This link of a robot's wrist rolls with one reducer and carries the bend joint. Datum: wrist centre; x forward, bend axis y; mm.
- Roll reducer, x = -185: pilot 158; eight M8 on 140, in pairs ±9° about y and z, driven from the front; 10 mm pins at y = ±49.5, z = ∓49.5.
- Bend reducer, y = -62: spigot 82; twelve M8 and two opposite 10 mm pins, equally spaced on 102, one pin 12.9° above forward.
- Axle, y = 62: spigot 66, six M6 on 84.
- Shaft bearing 80 × 18, x = -100 to -82, kept by a circlip; 71 mm bevel gears turn at the centre.
- Cable rail, y = 98: M8 at x = -145, z = ±11.
- Grease for the roll reducer: M10 × 1.
- 6 mm gauge pins: along x at y = -88; along y at x = -96.
- Room: cheeks at y = ±66; at 120° bend, 56 beside the neck's axis, as far back as x = -125, but 54.5 around x = -50, where a boss of the joint stands in.
- Peak bend torque 3,650 N m.
- 1,000 a year.

The neck decides this part. The joint leaves 56 mm beside its axis at full bend, so the neck is 104 mm across, with 4 mm to spare, but only 2.5 mm at the boss around x = -50. Behind x = -115 it widens, and at x = -125, where the tight room ends, it is 107 mm across and has 2.5 mm to spare. It must also hold the 80 mm bearing. The weakest ring is at the circlip groove, 83.5 mm inside: 3,650,000 / 64,500 = 57 MPa at peak. Ductile iron carries that, where grey iron would leave little for shocks.

Sand casting with a core forms the hollow neck and the round knuckle, 124 mm across, in one piece. Both knuckle faces are milled 62 mm from the centre, which leaves 4 mm to each cheek.

The rear flange is 172 mm across. Its screws stand in four pairs so that a straight driver passes the knuckle. Two driver holes go through the rail's boss, which would otherwise block one pair.

The pin holes are reamed close, because the reducers' own pin holes are fixed. A small lug on the flange carries the roll axis' gauge hole.

The part in CadQuery (millimetres):

```python
"""Wrist base."""

import math
import cadquery as cq

STOCK = 4
DRAFT = 2
DRILL_POINT = 118
ZERO_PIN = 6  # with an axis at zero, a gauge pin passes from one of its links into the other, and its encoder is set
CARRIER_DOWEL = 10
DOWEL_SUNK = 12
WRIST_ROOT, KNUCKLE = -185, 62
RAIL_FACE = 98


def polar(radius, angle):
    return radius * math.cos(math.radians(angle)), radius * math.sin(math.radians(angle))


ROLL_BOLTS = [polar(70, 90 * k + side * 9) for k in range(4) for side in (-1, 1)]  # a straight driver passes the knuckle's four sides
BEND_HOLES = [polar(51, (180 + 360 * k) / 14) for k in range(14)]


def reamer(d, depth):
    """A blind reamed hole with its drill's point, down from the origin."""
    tip = d / 2 / math.tan(math.radians(DRILL_POINT / 2))
    profile = [(0, 0), (d / 2, 0), (d / 2, -depth), (0, -depth - tip)]
    return cq.Workplane("XZ").polyline(profile).close().revolve(360, (0, 0), (0, 1)).val()


def face(plane, *origin):
    return cq.Workplane(plane, origin=origin)


# the neck, with its flange
neck = (
    cq.Workplane("XY")
    .polyline([
        (WRIST_ROOT - STOCK, 0), (WRIST_ROOT - STOCK, 86), (WRIST_ROOT + 20, 86),
        (WRIST_ROOT + 22, 59), (-115, 52), (-20, 52), (-20, 0),
    ])
    .close()
    .revolve(360, (0, 0), (1, 0))
)
for level, radius in ((WRIST_ROOT + 20, 3), (WRIST_ROOT + 22, 8), (-115, 40)):
    neck = neck.edges(cq.selectors.NearestToPointSelector((level, 0, 0))).fillet(radius)

knuckle = cq.Workplane("XZ", origin=(0, KNUCKLE, 0)).circle(62).extrude(2 * KNUCKLE)

# cast bosses, with their draft
rail_boss = cq.Workplane("XY", origin=(-145, 71, 0)).rect(24, 62).extrude(24, taper=DRAFT)
zero_lug = (
    cq.Workplane("XY", origin=(WRIST_ROOT + 7.5, -83.5, 0))
    .placeSketch(cq.Sketch().rect(19, 27).vertices().fillet(4))
    .extrude(10, taper=DRAFT)
)
grease_boss = (
    cq.Workplane("XY", origin=(-146, 0, 45))
    .circle(9 + 14 * math.tan(math.radians(DRAFT)))
    .extrude(14, taper=DRAFT)
    .faces(">Z").edges().fillet(2)
)

# the room inside, with the reducer's seat, the bearing's bore and its circlip groove
neck_room = (
    cq.Workplane("XY")
    .polyline([
        (WRIST_ROOT - STOCK, 0), (WRIST_ROOT - STOCK, 79), (WRIST_ROOT, 79), (WRIST_ROOT, 41.5),
        (-114, 41.5), (-113, 40), (-102.65, 40), (-102.65, 41.75), (-100, 41.75), (-100, 40),
        (-82, 40), (-82, 37), (0, 37), (0, 0),
    ])
    .close()
    .revolve(360, (0, 0), (1, 0))
)
knuckle_room = (
    cq.Workplane("XY")
    .moveTo(0, -KNUCKLE)
    .lineTo(41, -KNUCKLE)
    .lineTo(41, -KNUCKLE + 6)
    .lineTo(38, -KNUCKLE + 6)
    .lineTo(38, 32)
    .tangentArcPoint((32, 38), relative=False)
    .lineTo(0, 38)
    .close()
    .revolve(360, (0, 0), (0, 1))
)
stub_bore = face("ZX", 0, KNUCKLE - 25, 0).circle(33).extrude(25)
rail_seat = face("ZX", -145, RAIL_FACE, 0).circle(28).extrude(STOCK)
roll_bolt_face = face("YZ", WRIST_ROOT + 19, 0, 0).circle(90).circle(62).extrude(8)  # the cut under the screws' heads

body = (
    neck.union(knuckle)
    .union(rail_boss)
    .union(rail_boss.mirror("XY"))
    .union(zero_lug)
    .union(zero_lug.mirror("XY"))
    .union(grease_boss)
    .cut(neck_room)
    .cut(knuckle_room)
    .cut(stub_bore)
    .cut(rail_seat)
    .cut(roll_bolt_face)
)

# screws and dowels of the roll axis
dowel_hole = reamer(CARRIER_DOWEL, DOWEL_SUNK + 1)
body = body.copyWorkplane(face("ZY", WRIST_ROOT, 0, 0)).pushPoints(ROLL_BOLTS).hole(9, 23)
body = (
    body.copyWorkplane(face("YZ", -133, 0, 0))
    .pushPoints(ROLL_BOLTS[:2])
    .hole(14, 25)  # these let two screws and their driver through
)
body = (
    body.copyWorkplane(face("ZY", WRIST_ROOT, 0, 0))
    .pushPoints([polar(70, 135), polar(70, 315)])
    .cutEach(lambda loc: dowel_hole.moved(loc), True)
)

# screws and dowels of the bend axis
body = (
    body.copyWorkplane(face("XZ", 0, -KNUCKLE, 0))
    .pushPoints(BEND_HOLES[::7])
    .cutEach(lambda loc: dowel_hole.moved(loc), True)
)
body = (
    body.copyWorkplane(face("XZ", 0, -KNUCKLE, 0))
    .pushPoints(BEND_HOLES[1:7] + BEND_HOLES[8:])
    .cboreHole(6.75, 8, 16, 19.75)
)
body = (
    body.copyWorkplane(face("ZX", 0, KNUCKLE, 0))
    .pushPoints([polar(42, 60 * k) for k in range(6)])
    .cboreHole(5, 6, 12, 15)
)

# rail screws
body = (
    body.copyWorkplane(face("ZX", -145, RAIL_FACE, 0))
    .pushPoints([(-11, 0), (11, 0)])
    .cboreHole(6.75, 8, 16, 19.75)
)

# zero pins
zero_hole = reamer(ZERO_PIN, 6)
body = (
    body.copyWorkplane(face("ZX", -96, 52, 0))
    .pushPoints([(0, 0)])
    .cutEach(lambda loc: zero_hole.moved(loc), True)
)
body = body.copyWorkplane(face("YZ", WRIST_ROOT + 17, -88, 0)).pushPoints([(0, 0)]).hole(ZERO_PIN, 19)

# M10 x 1, for a grease nipple
body = body.copyWorkplane(face("XY", -146, 0, 59)).pushPoints([(0, 0)]).hole(10, 19)

result = body
```
